The handle of a pool robot has a hollow grip made of two shells, and this is the lower one. Let x run along the grip from its middle, y outward from the line through both arm ends, and z = 0 be the plane where the shells meet. The shared outline spans y = 3 to 39 at the middle and −35 to 22 at x = ±200. The upper shell has screw seats 11.5 mm above the plane at x = ±195, y = 0, and 6 mm above it at x = 0, y = 21. Each arm enters with a tubular neck, 22 mm across, from x = 216.5 to 185, with a 7.5 mm cross hole at x = 195. Foam floats lie at x = 100 to 182 on both sides. A hand lifts with 160 N along y, while grip and arms must flood and drain. Sun, pool water, 10,000 a year.

The lift acts along y, within the parting plane, so both shells bend side by side and the screws carry no shear between them. Held at x = ±195 and lifted in the middle, the pair sees 160 × 390 / 4 = 15,600 N mm. With 2.5 mm walls the waist's section modulus is about 2,100 mm³, which gives 7.4 MPa.

ASA suits the sun, and the open shell moulds without slides. It is 16 mm deep at the waist and up to 21 mm towards the ends.

The two end bosses are 7.1 mm across and rise 11.5 mm above the plane. They pass through the cross holes of the necks and lock the arms in. All three bosses are cored from behind.

Ribs 1.5 mm thick at x = 100 and 182 trap the floats. Six 5 mm holes let air out and water in and out, two of them close to the necks, so that the arms drain too.

The part in CadQuery (millimetres):

```python
"""Lower grip, drawn upside down: z = 0 is the parting plane, but +Z points away from the upper shell, so what the brief puts above the plane has a negative z here."""

import math
import cadquery as cq

WALL = 2.5
RIB = 1.5
DRAFT = 1
FINE = 0.7  # draft on ribs, in bores and on faces that fit
BOSS = 7.5  # boss for a 3.5 thread-forming screw
PILOT = 2.8
PILOT_DEPTH = 12
NECK_D = 22
GRIP_X = 210
GRIP_SCREW_X = 195
GRIP_ROWS = ((0, 3, 39, 16), (55, 1, 38, 16), (110, -25, 34, 20), (160, -31, 28, 21), (200, -35, 22, 21), (GRIP_X + 2, -32, 19, 19))  # x, inner and outer edge, half thickness
GRIP_SCREWS = ((-GRIP_SCREW_X, 0, 11.5), (0, 21, 6), (GRIP_SCREW_X, 0, 11.5))  # x, y and how far beyond the parting plane each boss meets its seat in the upper shell
GRIP_FLOAT = (100, 182)  # from and to along x
GRIP_VENTS, GRIP_VENT_D = ((60, 30), (92, -8), (191, 16)), 5  # x and y in each half of the lower shell: grip and arms flood and drain through them


def both(x, y):
    """A place and its mirror image in x."""
    return [(-x, y), (x, y)]


def peg(d, z0, z1, x, y, draft):
    """A round of diameter d at z0 that runs to z1 and narrows by its draft."""
    high = abs(z1 - z0)
    cone = cq.Solid.makeCone(
        d / 2,
        d / 2 - high * math.tan(math.radians(draft)),
        high,
        cq.Vector(x, y, z0),
        cq.Vector(0, 0, 1 if z1 > z0 else -1),
    )
    return cq.Workplane(obj=cone)


def arch(x, middle, half, top, lean, fullness, below):
    """A full arch across the grip at x that stands on the parting plane and leans in from there; below carries it on under the foot."""
    points = []
    for k in range(13):
        way = math.pi * k / 12
        reach = (abs(math.cos(way)) ** fullness + abs(math.sin(way)) ** fullness) ** (-1 / fullness)
        rise = reach * math.sin(way)
        points.append((middle + (half - lean * rise) * reach * math.cos(way), top * rise))
    tangents = [cq.Vector(-lean, way * top, 0).normalized() for way in (1, -1)]
    return (
        cq.Workplane("YZ", origin=(x, 0, 0))
        .spline(points, tangents=tangents, scale=False)
        .lineTo(middle - half, -below)
        .lineTo(middle + half, -below)
        .close()
        .val()
    )


def grip_row(x):
    """Inner edge, outer edge and half thickness of the grip at x, on a smooth curve through GRIP_ROWS."""
    rows = [(-r[0], *r[1:]) for r in GRIP_ROWS[:0:-1]] + list(GRIP_ROWS)
    rates = [[(v - u) / (b[0] - a[0]) for u, v in zip(a, b)] for a, b in zip(rows, rows[1:])]
    slopes = [rates[0], *([2 * p * q / (p + q) if p * q > 0 else 0 for p, q in zip(a, b)] for a, b in zip(rates, rates[1:])), rates[-1]]
    k = max(i for i in range(len(rows) - 1) if rows[i][0] <= x + 1e-6)
    span = rows[k + 1][0] - rows[k][0]
    t = (x - rows[k][0]) / span
    blend = zip(rows[k], rows[k + 1], slopes[k], slopes[k + 1])
    return [(1 + 2 * t) * (1 - t) ** 2 * a + t * (1 - t) ** 2 * span * p + t * t * (3 - 2 * t) * b + t * t * (t - 1) * span * q for a, b, p, q in blend][1:]


def grip_body(inset=0):
    """One half of the grip, above its parting plane."""
    sections = []
    for k in range(-11, 12):
        x = GRIP_ROWS[-1][0] * k / 11
        inner, outer, high = grip_row(x)
        sections.append(arch(x, (inner + outer) / 2, (outer - inner) / 2 - inset, high - inset, 1.5, 2.7, 2 + inset))
    end = GRIP_X - inset
    outline = (
        cq.Workplane("XZ")
        .polyline([(-end, -inset), (end, -inset), (end - 0.5, 13), (end - 6, 25), (6 - end, 25), (0.5 - end, 13)])
        .close()
        .extrude(60, both=True)
    )
    return cq.Workplane(obj=cq.Solid.makeLoft(sections)).intersect(outline)


def grip_ribs():
    ribs = (
        cq.Workplane("XY", origin=(0, 0, 1))
        .pushPoints(both(GRIP_FLOAT[0] - RIB / 2, 0) + both(GRIP_FLOAT[1] + RIB / 2, 0))
        .rect(RIB, 100)
        .extrude(29, taper=-FINE)
    )
    for x, y, meet in GRIP_SCREWS:
        ribs = ribs.union(peg(BOSS - 0.4, 0, 30, x, y, -FINE))
    return ribs


shell = grip_body().cut(grip_body(WALL).cut(grip_ribs()))

for x, y, meet in GRIP_SCREWS:
    shell = shell.union(peg(BOSS - 0.4, 0, -meet, x, y, FINE))

shell = shell.cut(
    cq.Workplane("XY")
    .pushPoints([spot for x, y in GRIP_VENTS for spot in both(x, y)])
    .circle(GRIP_VENT_D / 2)
    .extrude(25)
)

for x in (-GRIP_X - 1, GRIP_X - 6):
    shell = shell.cut(cq.Workplane("YZ", origin=(x, 0, 0)).circle((NECK_D + 0.2) / 2).extrude(7))

for x, y, meet in GRIP_SCREWS:
    shell = shell.cut(cq.Workplane("XY", origin=(x, y, -meet)).circle(PILOT / 2).extrude(PILOT_DEPTH))
    shell = shell.cut(peg(3.4, PILOT_DEPTH + 1.5 - meet, 25, x, y, -DRAFT))  # cores the boss from behind

result = shell
```
